Please design the member that joins the drone's hub to one fork, which carries two rotors. Measure along its axis from the hub's centre.

Four split clamps, each 8 mm thick, grip it at 130, 243, 343.9 and 383.9 mm. Their bores will be made to your size, but M4 screws pass 19.5 mm to either side of the axis. At 130 and 383.9 mm, 4 mm key screws enter from above and below.

The rotors stand 693 mm out and 287 mm to either side. Each may pull up with 120 N, alone or together. Two leads of 6.5 mm and two of 2.5 mm run inside; they fan out within 110 mm of the hub's centre and turn off at 406 mm. A bush with a 25 mm bore, pressed into each end of the member, will guard them from its edges. It works outdoors. Quantity: 400 a year.

Both rotors together bend the member most, at the outer face of the clamp at 243 mm: 240 N x 446 mm = 107 N m. One rotor alone twists it with 120 N x 287 mm = 34 N m. A round tube suits both and leaves room for the leads.

I choose 31.75 x 1.2 mm 7075-T6, anodised once it is cut and drilled, since bare 7075 corrodes outdoors. Its section modulus is 848 mm³, so bending gives 126 MPa, about a quarter of yield. The outside still clears the clamp screws, and the bore is 29.35 mm, which takes ribbed bushes made for 32 x 1.2 mm tube.

The tube is sawn to 269.9 mm and reaches 4 mm past the end clamps. Two 4.2 mm cross holes, 8 mm from each end, take the key screws through both walls. There the tube hardly bends. If the keys at one end took all the twist, each would press on the wall with about 1.1 kN, or 230 MPa, which 7075 bears.

The part in CadQuery (millimetres):

```python
"""Stub. It lies along z; z = 0 is its inner end, 122 mm from the hub's centre, and x points up."""

import math
import cadquery as cq


def sin(angle):
    return math.sin(math.radians(angle))


KEY_PLAY = 0.2  # a key screw's tip in a tube's wall
MOTOR_CIRCLE = 1500
CORNER = MOTOR_CIRCLE / 2 * sin(22.5)  # x and y of a fork's centre
CORNER_S = CORNER * math.sqrt(2)  # the same centre, measured along its stub
STUB_D, STUB_WALL, STUB_FROM, STUB_SHORT = 31.75, 1.2, 122, 14
HUB_CLAMPS = (130, 243)  # along a stub
FORK_CLAMPS = (62, 22)  # back from the fork's centre
FORK_CLAMPS_S = [CORNER_S - back for back in FORK_CLAMPS]
STUB_L, STUB_KEYS = CORNER_S - STUB_SHORT - STUB_FROM, [(s - STUB_FROM, 4) for s in (HUB_CLAMPS[0], FORK_CLAMPS_S[1])]  # at the ends, where it doesn't bend

d = STUB_D
wall = STUB_WALL
length = STUB_L
keys = STUB_KEYS

result = cq.Workplane("XY").circle(d / 2).circle(d / 2 - wall).extrude(length)
for z, size in keys:
    result = result.cut(cq.Workplane("YZ").center(0, z).circle((size + KEY_PLAY) / 2).extrude(d, both=True))
```
